This is the arm of an outdoor wall light: it rises, turns over and ends pointing down above the lamp shade. Take the lower fixing's axis, where it meets the upright's axis, as datum. Two fixings come from the wall side with 8 mm spigots, at 0 and 54 mm up. The lower spigot is 4 mm long; the upper one, bored 6.4 mm for the lamp's leads, passes right through into an 11.1 mm horizontal tube on the front. The shade's axis is 92 mm forward. There a fitting with an 11.1 mm body and a 9.5 mm spigot, 5 mm long, enters the arm's end from below, its shoulder 139.6 mm up. A 9.5 mm plug, 1.5 mm thick, closes the foot but for a 3 mm drain hole. The arm may rise to 220 mm and reach 15 mm below the datum. It carries 50 N on the shade's axis, in rain. Output is 10,000 a year.

A bent steel tube does this in one piece. I use S235, 11.112 × 0.8 mm, to run flush with the fitting and the front tube. Half a circle at 46 mm radius gives the 92 mm reach, and at about four diameters it draw-bends well. The short leg at the fitting is too short to hold in the bender, so it is bent about 30 mm too long and cut off afterwards. The top comes to 199 mm.

Bending in the plain tube is 50 × 92 / 62 mm³ = 74 MPa. The spigot holes are 8.1 mm, a brazing gap of 0.1 mm. The upper one goes through both walls, the lower through the back wall only. The upper joint relies on the brazed spigot, whose own wall is only 0.8 mm, to make good the cut section, so it needs a proof load.

Both ends are bored to 9.6 mm after bending, to make them round: 6 mm deep for the fitting, within the 7.8 mm straight leg, and 2.5 mm for the plug. The foot ends 7.5 mm below the datum, leaving 3.4 mm beyond the lower hole. Powder coat keeps the rain off the outside but doesn't reach the bore, where damp air from the drain hole would rust the 0.8 mm wall from within. So after coating, a little thin cavity wax is injected through that hole, the arm is turned over and back to spread it, and the surplus runs out, leaving the hole clear.

CAD program (FreeCAD, mm):

```python
"""Gooseneck. The origin is the centre of the foot's end, 7.5 mm below the brief's datum; x points away from the wall, z up."""

import FreeCAD as App
import Part
from FreeCAD import Vector

HEIGHT = 394
GAP = 0.1  # brazing gap, across a spigot
PLATE_Z = 222
STANDOFF_SPAN = 54
TUBE_D, BEND_R, FOOT_L = 11.112, 46, 7.5
TUBE_WALL = 0.8
SOCKET_D = 9.6  # the gooseneck's ends are drilled round and to size after bending
PIN_D = 8
FITTING_PIN = 5
PLUG_T = 1.52
FITTING_L = 19
HOOK_WIRE, HOOK_R, HOOK_DROP = 3.8, 10, 3.7
LOOP_WIRE, LOOP_H = 4, 20.5
COLLAR_H = 8.3
SHADE_H = 277
TUBE_BORE = TUBE_D - 2 * TUBE_WALL
LOWER_Z = PLATE_Z - STANDOFF_SPAN / 2
FOOT_Z = LOWER_Z - FOOT_L
LOOP_Z = SHADE_H + COLLAR_H + LOOP_H
HOOK_Z = LOOP_Z - LOOP_WIRE / 2 + HOOK_R - HOOK_WIRE / 2
FITTING_Z = HOOK_Z + HOOK_DROP + FITTING_L
BEND_Z = HEIGHT - TUBE_D / 2 - BEND_R
LEG_L, DROP_L = BEND_Z - FOOT_Z, BEND_Z - FITTING_Z
SOCKETS = [(Vector(0, 0, 0), PLUG_T + 1), (Vector(2 * BEND_R, 0, LEG_L - DROP_L), FITTING_PIN + 1)]


def bent_rod(d):
    leg = Part.makeCylinder(d / 2, LEG_L)
    disc = Part.Face(Part.Wire(Part.makeCircle(d / 2, Vector(0, 0, LEG_L))))
    bend = disc.revolve(Vector(BEND_R, 0, LEG_L), Vector(0, 1, 0), 180)
    drop = Part.makeCylinder(d / 2, DROP_L, Vector(2 * BEND_R, 0, LEG_L - DROP_L))
    return leg.multiFuse([bend, drop])


p = bent_rod(TUBE_D).cut(bent_rod(TUBE_BORE))

for at, depth in SOCKETS:
    p = p.cut(Part.makeCylinder(SOCKET_D / 2, depth, at))

# The upper standoff passes through both walls, the lower through the back wall
for z, start in ((FOOT_L + STANDOFF_SPAN, TUBE_D), (FOOT_L, 0)):
    p = p.cut(
        Part.makeCylinder((PIN_D + GAP) / 2, start + TUBE_D, Vector(start, 0, z), Vector(-1, 0, 0))
    )

result = p
Part.show(result)
```
